Please design the piece that holds a cross bar 13 mm above a motor plate, on the centre line between two grinding drives. The datum is the midpoint between the drives, on the plate's top face. A carrier arm, 6 mm thick, lies under the plate.

Two M6 screws pass up through it into the bar at x = 16.5 and 5. A third, at x = -13.5, must end in this piece and hold the stack while the bar is off. Two 4 mm dowels, at (-4.5, -5) and (10.75, 5), are fixed here and locate the plate and arm below and the bar above.

The drives are 40 mm across, centred at y = ±30, and tilt by 1.5 degrees. A sheet-metal cable post stands against the rear end at x = -22, with two M3 screws at y = ±4.5, 6.5 mm up. A snagged cable may pull it with 20 N, 113 mm above those screws. On the centre line the plate runs from x = -20 to x = 22.5. Yearly need: 500.

A plain rectangular block does the job, so I saw it from bright S235 bar, face it to height and spend the rest of the machining on the holes. It is 44.5 mm long, from the post's face to the plate's front edge, and 13 mm high.

The width is 18 mm. That leaves 1 mm to each drive, of which the tilt takes about 0.3 mm at the block's top.

The two front M6 holes are clearance holes. The rear one is tapped, so arm and plate stay together without the bar. Both dowel holes are reamed 0.02 mm under size and grip the pins at mid-length.

The rear end has two M3 threads 4.5 mm deep. A 20 N pull straight back on the post levers about the block's lower edge, 6.5 mm below the screws, and puts roughly 185 N on each, which steel threads of that depth hold easily.

The model, in CadQuery:

```python
"""Spacer block."""

import cadquery as cq

FIT = 0.02  # comes off the reamer for a pressed pin
M6_CLEAR = 6.6
TAP_DRILL = {2: 1.6, 3: 2.5, 4: 3.3, 6: 5, 10: 9}
PLATE_FRONT = 22.5
FRONT_SCREW_X = 16.5
MIDDLE_SCREW_X = 5
REAR_SCREW_X = -13.5
DOWEL_D = 4
STACK_DOWELS = [(-4.5, -5), (10.75, 5)]
BLOCK_W, BLOCK_H, BLOCK_BREAK = 18, 13, 0.4
BLOCK_BACK = -22  # keeps the cable post 2 mm behind the plate and the drives
POST_PITCH = 9
POST_TAP_DEEP = 4.5
POST_DRILL_DEEP = 5.5
STACK_SCREWS = [(x, 0) for x in (FRONT_SCREW_X, MIDDLE_SCREW_X, REAR_SCREW_X)]
BLOCK_POST_HOLES = [(side * POST_PITCH / 2, BLOCK_H / 2) for side in (-1, 1)]

block = (
    cq.Workplane("XY", origin=(BLOCK_BACK, 0, 0))
    .box(PLATE_FRONT - BLOCK_BACK, BLOCK_W, BLOCK_H, centered=(False, True, False))
    .faces(">X")
    .edges()
    .chamfer(BLOCK_BREAK)
)
block = (
    block.faces(">Z")
    .workplane(origin=(0, 0, 0))
    .pushPoints(STACK_SCREWS[:2])
    .hole(M6_CLEAR)
    .pushPoints(STACK_SCREWS[2:])
    .hole(6)  # tapped: holds arm and plate while the bar is off
    .pushPoints(STACK_DOWELS)
    .hole(DOWEL_D - FIT)
)
block = (
    block.copyWorkplane(cq.Workplane("YZ", origin=(BLOCK_BACK, 0, 0)))
    .pushPoints(BLOCK_POST_HOLES)
    .circle(3 / 2)
    .cutBlind(POST_TAP_DEEP)  # for the cable post
    .pushPoints(BLOCK_POST_HOLES)
    .circle(TAP_DRILL[3] / 2)
    .cutBlind(POST_DRILL_DEEP)
)

result = block
```
